This part hangs under a drone's hub and holds the battery against its underside.

- Datum: hub centre, +y to the nose, z = 0 at the tray's underside.
- Above: six M3 posts at radius 61, at 0° and every 60°.
- Below: a pack 48 wide, 150 long and 32 mm high, 500 g, centred, with foam over it. It slides in from the tail and must stop with its nose at y = 75, against 3 mm of foam.
- Two straps, 20 mm wide, go round pack and tray at y = ±36.
- A cradle 25 mm wide, with M3 studs at x = ±90, brings the weight of a 0.5 kg instrument.
- Supply leads pass at (37, -3), in a grommet for a 25 mm hole. Their plug, 21 x 10.3 mm, must pass the bare hole too.
- A 7 mm panel switch sits at radius 73, bearing 240°.
- Two aerials pass at radius 56, at 30° and 210°, in grommets for 14 mm holes.
- 100 a year, used outdoors in the dry.

The pack needs a flat ceiling and an end stop, and one piece of sheet gives both. The tray is laser-cut from 1.52 mm 6061-T6, and a 34 mm tongue at the nose is bent down. Its inner face lies at y = 78, which leaves 3 mm for the foam, and it reaches 16 mm below the tray. This temper cracks in a tight bend, so the inside radius is 5 mm. The rim is cut straight at y = 66, 7 mm short of where the bend starts.

The body is a 160 mm disc. Only the cradle needs more width, so two ears 25 mm wide run out to x = ±96. Strap slots of 4 x 22 mm stand close beside the pack, so the straps pull almost straight up. The supply hole is 25 mm, as the plug measures 23.4 mm corner to corner. A 24 x 44 mm window saves weight. The tray is tumbled and anodised.

CAD program (OpenSCAD, mm):

```openscad
// Tray.

$fn = 96;
eps = 0.01;

ARMS = [30, 90, 150, 210, 270, 330];  // bearing of each arm from +x
PLATE = 1.52;
M3_CLEAR = 3.2;
LOBE_ROUND = 4;
WAY_R = 56;  // cable hole at each arm
WAY_D = 14;
TRAY_EYE = [24, 44];
TRAY_POST_R = 61;
TRAY_D = 160;
BATTERY = [48, 150, 32];
STRAP_Y = 36;
STRAP_SLOT = [4, 22];
// bent down from the tray at the pack's nose, and faced with foam
STOP_W = 34;
STOP_H = 16;
STOP_BEND = 5;
STOP_PAD = [28, 9, 3];
STOP_Y = BATTERY[1] / 2 + STOP_PAD[2];
TRAY_NOSE = 66;  // the tray's rim is cut straight here, clear of that bend
CRADLE_W = 25;
CRADLE_END = 96;
CRADLE_STUD_X = 90;  // the cradle stays on, under lock nuts
CRADLE_HOLE = 3.4;
INLET_WAY = [37, -3];
INLET_WAY_D = 25;
// under the tray's rim, 65 below the blades
SWITCH_D = 7;
SWITCH_R = 73;
SWITCH_BEARING = 240;

module polar(radius, bearings) {
    for (a = bearings)
        rotate(a) translate([radius, 0]) children();
}

module rounded_rectangle(size, r) {
    offset(r = r) square([size[0] - 2 * r, size[1] - 2 * r], center = true);
}

// Rounds inner and outer corners alike.
module round_corners(r) {
    offset(r = r) offset(delta = -r)
        offset(r = -r) offset(delta = r)
            children();
}

// The tray's outline, with the tongue for the battery's stop carried out to this y.
module tray_outline(tongue) {
    intersection() {
        round_corners(LOBE_ROUND) {
            difference() {
                circle(d = TRAY_D, $fn = 360);
                translate([-TRAY_D / 2, TRAY_NOSE]) square(TRAY_D);
            }
            square([2 * CRADLE_END, CRADLE_W], center = true);  // ears for the cradle
            // overlong, so that the tongue's end is cut square
            translate([-STOP_W / 2, 0]) square([STOP_W, tongue + 3 * LOBE_ROUND]);
        }
        translate([-TRAY_D, tongue - 2 * TRAY_D]) square(2 * TRAY_D);
    }
}

// The tray in the flat.
module tray_blank(tongue) {
    difference() {
        tray_outline(tongue);
        rounded_rectangle(TRAY_EYE, LOBE_ROUND);
        polar(WAY_R, ARMS) circle(d = WAY_D);
        polar(TRAY_POST_R, [for (a = ARMS) a - ARMS[0]]) circle(d = M3_CLEAR);
        for (x = [-1, 1])
            translate([x * CRADLE_STUD_X, 0]) circle(d = CRADLE_HOLE);
        for (x = [-1, 1], y = [-1, 1])
            translate([x * (BATTERY[0] + 1) / 2, y * STRAP_Y])
                rounded_rectangle(STRAP_SLOT, 1);
        translate(INLET_WAY) circle(d = INLET_WAY_D);  // for the supply leads; their plug passes too
        polar(SWITCH_R, [SWITCH_BEARING]) circle(r = SWITCH_D / 2 + 0.1);
    }
}

// Side view of the stop, about the centre of its bend.
module stop_profile() {
    intersection() {
        difference() {
            circle(r = STOP_BEND + PLATE);
            circle(r = STOP_BEND);
        }
        square(STOP_H);
    }
    translate([STOP_BEND, -(STOP_H - STOP_BEND) - eps])
        square([PLATE, STOP_H - STOP_BEND + 2 * eps]);
    translate([-eps, STOP_BEND]) square([2 * eps, PLATE]);  // laps into the plate
}

module stop() {
    intersection() {
        rotate([90, 0, 90])
            linear_extrude(STOP_W + 2 * eps, center = true)
                translate([STOP_Y - STOP_BEND, -STOP_BEND]) stop_profile();
        // front view, with the lower corners rounded
        rotate([90, 0, 0])
            linear_extrude(2 * TRAY_D, center = true)
                rounded_rectangle([STOP_W, 2 * STOP_H], LOBE_ROUND);
    }
}

union() {
    linear_extrude(PLATE) tray_blank(STOP_Y - STOP_BEND);
    stop();
}
```
